Under each motor of a spraying drone an arm must carry a nozzle down and outward, and swing 45° to either side by hand. Measured from the motor pod's underside on the upright swing axis, with x outward, its top turns in a 20.2 mm bore that reaches down to z = −26 and holds a 17.7 mm plug from z = −2.5 to −26; a 4.9 mm lock button in the plug points toward −x at z = −16, and its spring is fitted from the +x side through an 8 mm thread. The nozzle's clamp, 24 mm long with a 20.04 mm bore, sits on a level axis at z = −146 with its middle at x = 82. The hose runs separately, crops and hands may knock the nozzle, whose tip hangs at z = −253, with 50 N, everything gets wet with chemicals, and 2,000 are made a year.

Both ends want a 20 mm round, one to turn and one to be clamped, so a single bent tube does the job without a joint. It is 6061-T6, 20 × 1 mm, aged after bending and anodised against the chemicals.

One bend of 40 mm radius, twice the diameter, turns it from upright to level. It leaves 54 mm of straight tube before the end at x = 94, and the 24 mm clamp needs only the last part of that. The upright leg is straight from z = −2.5 to −106, so the bore has true tube to turn on.

A 50 N knock on the nozzle's tip acts 227 mm below the bore's mouth: 11.4 N m / 270 mm³ = 42 MPa, far below yield.

Two holes are drilled at z = −16. The one toward −x is 5.1 mm and passes the button. The opposite one is 8.2 mm, so that button, spring and their screw go in from that side once the plug is glued.

The model, in build123d:

```python
"""Spray rod."""

import math
from build123d import *

X = Vector(1, 0, 0)
CUT = Mode.SUBTRACT
ROD_D = 20
ROD_WALL = 1
ROD_BEND = 40
ROD_TOP, ROD_DROP, ROD_REACH = -2.5, -146, 94
ROD_PATH = [(0, 0, ROD_TOP), (0, 0, ROD_DROP), (ROD_REACH, 0, ROD_DROP)]
BUTTON_Z = -16
BUTTON_D = 5


def slope(angle):
    return math.tan(math.radians(angle))


def half_section(points, axis="Z"):
    """The face to revolve, through points (radius, place along the axis)."""
    points = [p for p, q in zip(points, points[1:] + points[:1]) if p != q]
    return Face(Wire.make_polygon([(r, 0, h) if axis == "Z" else (h, r, 0) for r, h in points]))


def hole(at, along, d, depth, **more):
    """A drilled hole; more: tap, tap_depth, pitch, countersink, ream."""
    return dict(at=list(Vector(at)), along=list(Vector(along)), d=d, depth=depth, **more)


def bores(holes):
    """What the drills, taps and countersinks take away."""
    out = []
    for h in holes:
        r, deep = h.get("ream", h["d"]) / 2, h["depth"]
        mouth = h.get("tap", 2 * r) / 2
        side = [(mouth, -0.5)]
        if "countersink" in h:
            side = [(h["countersink"] / 2, -0.5), (h["countersink"] / 2, 0), (mouth, h["countersink"] / 2 - mouth)]
        if "tap" in h:
            side += [(mouth, h["tap_depth"]), (r, h["tap_depth"])]
        section = half_section([(0, -0.5), *side, (r, deep), (0, deep + 0.6 * r)])
        out.append(Plane(h["at"], z_dir=h["along"]) * Solid.revolve(section, 360, Axis.Z))
    return out


def bent_line(points, radius):
    """The centre line of a tube through points, with one radius at all its corners."""
    points, edges = [Vector(p) for p in points], []
    last = points[0]
    for a, b, c in zip(points, points[1:], points[2:]):
        u, v = (b - a).normalized(), (c - b).normalized()
        reach = radius * slope(u.get_angle(v) / 2)
        edges += [Edge.make_line(last, b - u * reach), Edge.make_tangent_arc(b - u * reach, u, b + v * reach)]
        last = b + v * reach
    return Wire([*edges, Edge.make_line(last, points[-1])])


ROD_HOLES = [hole((-ROD_D / 2, 0, BUTTON_Z), X, BUTTON_D + 0.1, 3), hole((ROD_D / 2, 0, BUTTON_Z), -X, 8.2, 3.5)]
points = ROD_PATH
radius = ROD_BEND
d = ROD_D
wall = ROD_WALL
holes = ROD_HOLES

with BuildPart() as tube:
    with BuildSketch(Plane(points[0], z_dir=Vector(points[1]) - Vector(points[0]))):
        Circle(d / 2)
        Circle(d / 2 - wall, mode=CUT)
    sweep(path=bent_line(points, radius))
    if holes:
        add(bores(holes), mode=CUT)

result = tube.part
```
